- Two of these, face to face, form the hose reel of a pressure washer. The same part must serve both sides.
- Hose: 7.6 m long, 13 mm outside, never bent tighter than 45 mm radius. It starts inside the drum and must rise into the first layer.
- Datum: the reel's middle plane. The well's walls stand 71 mm either side, with 30.5 mm bearing holes. Free radius round the axis: 110 mm.
- One side is driven by a crank and the other carries a brass water shaft. Both have a 19 mm hexagon, from 63 to 85 mm out, and a 14 mm shank inward of it.
- Turning effort 4 N m.
- Wet and gritty.
- 120,000 a year.

Length against width comes first. On a 120 mm drum, nine turns fill the 118 mm between the flanges. Two layers, at 66.5 and 79 mm radius, hold 8.2 m. The 188 mm flange stands 8.5 mm above them.

PP suits the slow, wet bearings, and one mould makes both halves because posts and hose opening are symmetrical. Each half has a notch 8 mm deep over 72° of the drum. Together they make a 16 mm slot, long enough for the hose to rise at its 45 mm radius.

Three hollow posts meet at the middle plane, where 5 mm screws clamp two 3 mm floors. The deep pockets keep the posts' walls at about 2.5 mm.

The journal is 30 mm across and has a 19.2 mm hexagonal socket, so either shaft or crank fits. A 40 mm shoulder stops 1.5 mm short of the well's wall and takes side thrust. A groove between journal and shoulder cores out thick plastic, and six openings lighten the flange.

CAD program (FreeCAD, mm):

```python
"""Reel half."""

from math import cos, degrees, radians, sin, sqrt, tan
import FreeCAD as App
import Part
from FreeCAD import Vector

WALL = 3
DRAFT = 0.6
WELL_HALF = 71
REEL_D = 188
DRUM_D = 120
DRUM_HALF = 59
JOURNAL_D = 30
JOURNAL_END = 85
HUB_HEX = 19
HUB_FLOOR = DRUM_HALF + 1 + WALL
REEL_POSTS, REEL_POST_R = (90, 210, 330), 36
HOSE_WINDOW = 72
Z_AXIS = Vector(0, 0, 1)


def polar(r, angle):
    return r * cos(radians(angle)), r * sin(radians(angle))


def turn(outline):
    """Revolves a half section of (diameter, z) points about z."""
    points = [Vector(d / 2, 0, z) for d, z in outline]
    return Part.Face(Part.makePolygon(points + points[:1])).revolve(Vector(0, 0, 0), Z_AXIS, 360)


def post(d, z0, z1, taper=0.0):
    """A cylinder of diameter d at z0, which narrows toward z1 by its taper."""
    return turn([(0, z0), (d, z0), (d - 2 * abs(z1 - z0) * tan(radians(taper)), z1), (0, z1)])


def pad(outline, z0, z1, corner=0, taper=DRAFT):
    """Extrudes a polygon with round corners from z0 to z1, with draft.

    The polygon is convex and runs counterclockwise.
    """
    points = [Vector(x, y, z0) for x, y in outline]
    sides = [(b - a).normalize() for a, b in zip(points, points[1:] + points[:1])]
    normals = [Vector(s.y, -s.x, 0) for s in sides]
    # axes of the round corners
    centres = [
        p - (normals[i - 1] + normals[i]) * (corner / (1 + normals[i - 1].dot(normals[i])))
        for i, p in enumerate(points)
    ]
    rise = Vector(0, 0, z1 - z0)
    end_corner = corner - abs(z1 - z0) * tan(radians(taper))

    core = Part.Face(Part.makePolygon(centres + centres[:1])).extrude(rise)
    rim = []
    for i in range(len(centres)):
        a, b = centres[i - 1], centres[i]
        n = normals[i - 1]
        section = [a + rise, a]
        if corner:
            section.append(a + n * corner)
        section += [a + n * end_corner + rise, a + rise]
        face = Part.Face(Part.makePolygon(section))
        rim.append(face.extrude(b - a))
        rim.append(face.translated(b - a).revolve(b, Z_AXIS, degrees(n.getAngle(normals[i]))))
    return core.multiFuse(rim).removeSplitter()


def hexagon(across_flats):
    return [polar(across_flats / sqrt(3), 60 * k) for k in range(6)]


def make_reel_half():
    body = turn([(0, DRUM_HALF), (REEL_D - 4, DRUM_HALF), (REEL_D, DRUM_HALF + 2), (REEL_D - 0.3, DRUM_HALF + 8), (REEL_D - 5, DRUM_HALF + 8), (REEL_D - 5.3, DRUM_HALF + WALL), (0, DRUM_HALF + WALL)])
    window = pad([(36, 0), (82, -31), (87, 0), (82, 31)], DRUM_HALF + WALL + 1, DRUM_HALF - 1, corner=7, taper=2)
    for k in range(6):
        body = body.cut(window.rotated(Vector(0, 0, 0), Z_AXIS, 60 * k))
    drum = turn([(DRUM_D - 5.6, 0), (DRUM_D - 1.1, 0), (DRUM_D, DRUM_HALF), (DRUM_D - 0.1, DRUM_HALF + WALL), (DRUM_D - 6.6, DRUM_HALF + WALL), (DRUM_D - 6.7, DRUM_HALF)])
    hose_way = pad([polar(r, 90 + s * HOSE_WINDOW / 2) for r, s in ((50, -1), (80, -1), (80, 1), (50, 1))], -1, 8, corner=1)  # the hose's way in
    body = (
        body.fuse(drum)
        .cut(hose_way)
        .fuse(post(JOURNAL_D, DRUM_HALF + 1, JOURNAL_END, 0.5))
        .fuse(post(JOURNAL_D + 10, DRUM_HALF + 1, WELL_HALF - 1.5, 2))
        .cut(turn([(JOURNAL_D, WELL_HALF), (JOURNAL_D + 0.3, DRUM_HALF + WALL), (JOURNAL_D + 4.5, DRUM_HALF + WALL), (JOURNAL_D + 5, WELL_HALF)]))
        .cut(pad(hexagon(HUB_HEX + 0.2), HUB_FLOOR, JOURNAL_END + 1, taper=-0.5))
        .cut(post(14.4, DRUM_HALF - 1, HUB_FLOOR))
    )
    for a in REEL_POSTS:
        place = Vector(*polar(REEL_POST_R, a), 0)
        body = (
            body.fuse(post(18.5, 0, DRUM_HALF + 1, -DRAFT).translated(place))
            .cut(post(13.5, WALL, DRUM_HALF + WALL + 1, -DRAFT).translated(place))
            .cut(post(5.4, -1, WALL).translated(place))
        )
    return body.removeSplitter()


result = make_reel_half()
Part.show(result)
```
